A foam cutter's floor frame needs a long member down each side, to tie the front and rear cross members together and hold the ends of three bearers. Measured from its front end, the cross members' faces lie at 0 and 2,940 mm; each brings one M8 bolt along the member's axis, reaching 14 mm past that face. The bearers are 30 x 30 mm, meet the inner side at 590, 1,470 and 2,350 mm, and have an M8 thread in the middle of their ends. Cable guides lie on top, held by M4 slot nuts (slot width 8 mm) on the centre line between 475 and 2,908 mm. A passing tower puts at most 130 N on one joint. Hands touch the ends during assembly; 240 are needed a year.

Loads are low, but there are many fixing points along nearly 3 m, so I take 30 x 30 slotted profile in 6063-T6. It matches the bearers, and its top slot takes the cable guides' nuts anywhere without drilling. It is sawn to 2,940 mm.

The core hole of 6.8 mm is already the tapping size for M8, so each end is just tapped 16 mm deep for the 14 mm of bolt.

At the three bearers a 9 mm hole goes right through. From the outer side it is opened to 13.5 mm, 9 mm deep, so the bolt head bears on the solid floor of the slot and not on its thin lips. An M8 head is 8 mm high, so it ends up below the surface. The sawn edges are broken, and the bar is anodised.

The model, in CadQuery:

```python
"""Side member. x runs along it from the middle, so its ends lie at -1470 and 1470; the outer side faces -y, the top +z."""

import cadquery as cq

CELL, SLOT, LIP, SLOT_ROOM, SLOT_DEPTH, SLOT_FLOOR = 30, 8.2, 2.1, 16.5, 9, 9.4
CORE, PROFILE_WALL, PROFILE_R = 6.8, 1.5, 1.5  # core hole for M8
FRAME_THREAD = 16  # depth of M8 in the cores of level bars
HEAD_ROOM = 13.5  # counterbore that lets a head bear on the slot's floor
CLEAR = {3: 3.4, 4: 4.5, 5: 5.5, 6: 6.6, 8: 9}  # clearance holes
FRAME_L = 3000
BEARER_PITCH = 880  # under the table
BEARERS_Y = [FRAME_L / 2 + k * BEARER_PITCH for k in (-1, 0, 1)]


def profile_bar(length):
    """30 x 30."""
    half, knee = CELL / 2, CELL / 2 - SLOT_DEPTH + (SLOT_ROOM - SLOT_FLOOR) / 2
    flank = [(SLOT / 2, half), (SLOT / 2, half - LIP), (SLOT_ROOM / 2, half - LIP), (SLOT_ROOM / 2, knee), (SLOT_FLOOR / 2, half - SLOT_DEPTH)]
    void = half - SLOT_ROOM / 2 - 2 * PROFILE_WALL
    pitch = CELL - 2 * PROFILE_WALL - void
    end = cq.Workplane("YZ", origin=(-length / 2, 0, 0))

    bar = cq.Workplane("XY").box(length, CELL, CELL).edges("|X").fillet(PROFILE_R)
    slot = end.polyline([(-x, y) for x, y in flank] + flank[::-1]).close().extrude(length)
    for angle in (0, 90, 180, 270):
        bar = bar.cut(slot.rotate((0, 0, 0), (1, 0, 0), angle))
    bar = bar.cut(end.circle(CORE / 2).extrude(length))
    return bar.cut(end.rarray(pitch, pitch, 2, 2).rect(void, void).extrude(length))


result = (
    profile_bar(FRAME_L - 2 * CELL)
    .copyWorkplane(cq.Workplane("XZ", origin=(0, -CELL / 2, 0)))
    .pushPoints([(y - FRAME_L / 2, 0) for y in BEARERS_Y])
    .cboreHole(CLEAR[8], HEAD_ROOM, SLOT_DEPTH, CELL)
    .faces(">X").workplane(origin=(0, 0, 0)).hole(8, FRAME_THREAD)
    .faces("<X").workplane(origin=(0, 0, 0)).hole(8, FRAME_THREAD)
)
```
